Two pawls charge a breaker's spring, one driven by hand and one by a motor. Each needs a pivot that stands out from the piece carrying it. Distances are from that carrier's face.

- Carriers: a 5 mm plate and a 10 mm gear wheel, each with an 8 mm hole for a press fit.
- Pawl: 7 mm wide, 8 mm bore. It must swing freely, be removable, and lie between 2.4 and 9.6 mm, in line with its ratchet.
- Ratchet teeth: pushed at a radius of 20.8 mm.
- Torque: 34 N m at every charge, for 10,000 charges; 78.5 N m once, from a 500 N pull on the 157 mm hand lever.
- Room: the motor's face passes 15 mm from the gear wheel.
- 1200 a year.

The pin is held at one end only, so bending decides. The single hard pull gives 78.5 N m / 20.8 mm = 3.8 kN on the pawl, whose middle is 6 mm from the carrier. In the 8 mm seat that makes 3800 × 6 / 51 = 450 MPa, leaving out what the collar takes. Mild steel would bend, so the pin is turned from quenched and tempered 42CrMo4.

A collar 12 mm across and 2.4 mm high does two jobs: it rests on the carrier and steadies the pin against tilting, and it holds the pawl in line with the ratchet.

The seat is 0.04 mm oversize for the press fit and 5 mm long, the full thickness of the thinner carrier, so one pin suits both places. The journal is 0.06 mm undersize, and a groove for an E-clip leaves the pawl 0.2 mm of end play. The pin ends at 11.8 mm, 3 mm short of the motor.

The model, in CadQuery:

```python
"""Pawl pin."""

import cadquery as cq

RUN, PRESS = 0.06, 0.04  # a running fit's play and a press fit's interference, both on the shaft
EDGE = 0.5
END_PLAY = 0.2
GROOVE = {8: 6, 10: 8, 12: 9}
PAWL_T = 7
PAWL_PIN_D = 8
PAWL_COLLAR = 2.4
PAWL_COLLAR_D = 12
ARM_T = 5

seat = PAWL_PIN_D + PRESS
collar_d = PAWL_COLLAR_D
collar = PAWL_COLLAR
depth = ARM_T

pin = (
    cq.Workplane("XY", origin=(0, 0, -depth))
    .circle(seat / 2).extrude(depth)
    .faces(">Z").workplane().circle(collar_d / 2).extrude(collar)
    .faces(">Z").workplane().circle((PAWL_PIN_D - RUN) / 2).extrude(PAWL_T + END_PLAY)
    .faces(">Z").workplane().circle(GROOVE[PAWL_PIN_D] / 2).extrude(0.75)
    .faces(">Z").workplane().circle((PAWL_PIN_D - RUN) / 2).extrude(2.2 - 0.75)
    .faces("<Z or >Z").edges().chamfer(EDGE)
)

result = pin
```
